Four rotor arms of a quadcopter meet between two flat plates. Something must fill the space between their roots and stop them from swinging sideways. Measure from the hub's centre, x along the craft.

- Arms: 7 mm thick phenolic sheet, with axes 54.5° off x. Each root tapers evenly from 17 mm to 7 mm wide over its last 14 mm and ends at (±22.5, ±3.5).
- Both plates must clamp this part and the arms together.
- Four M3 screws at (±15.25, ±15.25) pass through and locate it.
- Each rotor puts up to 0.67 N m about the vertical into its arm.
- Arms slide in from outside, after this part is in place.
- A 12 mm air passage runs through the centre of both plates.
- Yearly need: 3,000, without special tools.

The part has to be exactly as thick as the arms, or the plates would clamp one and leave the other loose. So I rout it from the same 7 mm phenolic sheet.

Each root gets a vee that follows its taper. A vee guides the arm as it slides in and bears on both flanks. Over 14 mm, 0.67 N m makes a couple of about 48 N, which the flanks share with the grip of the plates. I leave 0.05 mm of play at each flank and 0.2 mm at the root's end, so that the flanks locate the arm and not its tip.

Opposite roots come close together, so the necks to the front and rear wedges are only about 3.4 mm wide. Rounded vee floors and the clamping plates help them.

The screw holes are 3.1 mm for a close location, with lead-ins below. The centre is bored 12 mm for air.

CAD program (FreeCAD, mm):

```python
"""Key plate. Takes each arm's root in a vee, by both flanks. It is cut from the same sheet as the arms, so that all five are clamped."""

import math
import FreeCAD as App
import Part
from FreeCAD import Vector

DIAGONAL, MOTOR_BEARING = 415, 50  # motor to motor; degrees off the long axis
ARM_ANGLE = 54.5  # the arms' own direction, off the long axis
MOTOR_X = DIAGONAL / 2 * math.cos(math.radians(MOTOR_BEARING))
MOTOR_Y = DIAGONAL / 2 * math.sin(math.radians(MOTOR_BEARING))
ROTORS = {"front left": (-1, -1, 1, 176), "front right": (-1, 1, -1, 184), "rear right": (1, 1, 1, 0), "rear left": (1, -1, -1, 6)}
M3 = 3
M3_HOLE = 3.2
M3_CLOSE, LEAD_IN = 3.1, 0.3  # holes that place the arms and the key; chamfer where a screw enters a plate
ARM_T = 7
ARM_ROOT = [(-191, 3.5, 2), (-177, 8.5, 6)]
STACK = 30.5  # M3 square of FPV board stacks
KEY_PLAY, KEY_END_PLAY = 0.05, 0.2  # at each flank of an arm's root, and at its end
KEY_WAIST, KEY_BORE = [(13, 19.5, 3), (9, 17, 3)], 12


def polar(length, degrees):
    return Vector(length * math.cos(math.radians(degrees)), length * math.sin(math.radians(degrees)), 0)


def both_sides(half):
    """The whole outline from its half at y >= 0."""
    return [*half, *((x, -y, r) for x, y, r in reversed(half) if y)]


def all_round(quarter):
    """The whole outline from its quarter at x, y > 0."""
    return both_sides([*quarter, *((-x, y, r) for x, y, r in reversed(quarter))])


def outline(corners):
    """A face from corners (x, y, radius)."""
    rounds = []
    for before, (x, y, radius), after in zip([corners[-1], *corners], corners, [*corners[1:], corners[0]]):
        corner = Vector(x, y, 0)
        a = (Vector(before[0], before[1], 0) - corner).normalize()
        b = (Vector(after[0], after[1], 0) - corner).normalize()
        half = math.acos(a.dot(b)) / 2
        reach = radius / math.tan(half)
        middle = (a + b).normalize()
        rounds.append((corner + a * reach, corner + middle * (radius / math.sin(half) - radius), corner + b * reach))
    edges = []
    for r, s in zip(rounds, [*rounds[1:], rounds[0]]):
        edges.append(Part.Arc(*r).toShape())
        edges.append(Part.LineSegment(r[2], s[0]).toShape())
    return Part.Face(Part.Wire(edges))


def on_arm(along, across=0.0):
    """Where a point of an arm lies in the craft: along is outward from the motor, across toward the middle of the body's side."""
    p = Vector(MOTOR_X, MOTOR_Y, 0) + polar(along, ARM_ANGLE) + polar(across, ARM_ANGLE + 90)
    return p.x, p.y


QUADRANTS = [rotor[:2] for rotor in ROTORS.values()]
STACK_HOLES = [(sx * STACK / 2, sy * STACK / 2) for sx, sy in QUADRANTS]


def mouths(plate, z):
    """The rims of a plate's M3 holes on its face at z."""
    return [
        e for e in plate.Edges
        if isinstance(e.Curve, Part.Circle)
        and e.isClosed()
        and abs(e.CenterOfMass.z - z) < 0.01
        and M3 < 2 * e.Curve.Radius < M3_HOLE + 0.01
    ]


(end, tip, tip_r), (shoulder, flank, _) = ARM_ROOT
slope = (flank - tip) / (shoulder - end)
wider = KEY_PLAY * math.hypot(1, slope)
floor, mouth = tip + wider - KEY_END_PLAY * slope, flank + wider
vee = [(shoulder, -mouth, 0.8), (end - KEY_END_PLAY, -floor, tip_r), (end - KEY_END_PLAY, floor, tip_r), (shoulder, mouth, 1)]

profile = outline(all_round([*((*on_arm(along, across), r) for along, across, r in vee), *KEY_WAIST]))
key = profile.extrude(Vector(0, 0, ARM_T))
for x, y in STACK_HOLES:
    key = key.cut(Part.makeCylinder(M3_CLOSE / 2, ARM_T + 2, Vector(x, y, -1)))
key = key.cut(Part.makeCylinder(KEY_BORE / 2, ARM_T + 2, Vector(0, 0, -1)))
key = key.makeChamfer(LEAD_IN, mouths(key, 0))

result = key
Part.show(result)
```
